For transport, a fork truck lifts our robot by two steel tubes, one at each side. This part ties the left tube to the robot's column. Datum is the floor and the robot's vertical axis, with x forward.

The column has machined pads with M16 threads at x = 45, 95, 195 and 245 mm, all 425 mm up; the pads end at 447 mm. The tube is 200 mm wide, 80 mm high and 950 mm long, with 12 mm corners. It runs from x = -465 to 485, with its middle 498 mm up, and its near side lies 15 mm out from the pads. It's mild steel and can be welded.

The fork lifts with up to 9 kN in the middle of the tube's width. The part stays on in dusty, damp cells. One per robot, 1,500 a year.

The gap of 15 mm suits a flat plate, and a laser cuts its outline and holes in one go. S235 welds readily to the tube. It would rust in a damp cell, so both are painted once they're welded.

The fork pushes up 115 mm out from the pads and bends the plate where they end: 9 kN × 115 mm = 1.04 kN m. Over the 244 mm that the pads span, 15 mm of steel sees 113 MPa. At 10 mm it would be 254 MPa, past yield.

The upper edge lies 526 mm up, exactly where the tube's flat side turns into its corner, so a fillet weld fits on top of the plate there. A second weld must fill the groove between the plate and the tube's lower corner: the fork's push pulls that side of the tube off the plate, and would bend a lone upper weld open at its root. The plate follows the tube for 815 mm, from its rear end to x = 350. Below, it reaches down to 392 mm between x = -220 and 290, which takes in the screws, and slopes up towards both ends, which saves weight. The four 17.5 mm holes leave the M16 heads 21 mm below the tube, clear for a key.

The model, in build123d:

```python
"""Left pocket plate, drawn flat: x is as in the brief, y is the height above the floor, and z runs from the tube's side (0) to the column's pads (15)."""

from collections import namedtuple
from math import acos, sin, tan
from build123d import *

Z = Vector(0, 0, 1)
Flat = namedtuple("Flat", "thick outline holes")  # holes: (x, y, d) or an outline


def corners(points):
    """An outline as (start, middle, end) of each corner, from points (x, y) or (x, y, radius)."""
    path = []
    for before, here, after in zip([points[-1], *points], points, [*points[1:], points[0]]):
        p = Vector(here[:2])
        if len(here) < 3:
            path.append((p, None, p))
            continue
        a, b = (Vector(before[:2]) - p).normalized(), (Vector(after[:2]) - p).normalized()
        half = acos(a.dot(b)) / 2
        path.append((p + a * (here[2] / tan(half)), p + (a + b).normalized() * (here[2] / sin(half) - here[2]), p + b * (here[2] / tan(half))))
    return path


POCKET_PLATE = 15
LEFT_POCKET_SPOTS = [(x, 425) for x in (45, 95, 195, 245)]
LEFT_POCKET_PLATE = Flat(POCKET_PLATE, corners([(-465, 452, 8), (-220, 392, 100), (290, 392, 40), (350, 452, 20), (350, 526, 8), (-465, 526, 8)]), [(*p, 17.5) for p in LEFT_POCKET_SPOTS])
CUT = Mode.SUBTRACT


def sketch(outline, plane=Plane.XY):
    """The face inside an outline, or inside a circle (x, y, d)."""
    with BuildSketch(plane) as face:
        if isinstance(outline, tuple):
            with Locations(outline[:2]):
                Circle(outline[2] / 2)
        else:
            with BuildLine():
                for (start, middle, end), following in zip(outline, [*outline[1:], outline[0]]):
                    if middle is not None:
                        ThreePointArc(start, middle, end)
                    Line(end, following[0])
            make_face()
    return face.sketch


def cut_out(flat):
    extrude(sketch(flat.outline), flat.thick, dir=Z)
    extrude([sketch(hole).face() for hole in flat.holes], flat.thick, dir=Z, mode=CUT)


with BuildPart() as plate:
    cut_out(LEFT_POCKET_PLATE)

result = plate.part
```
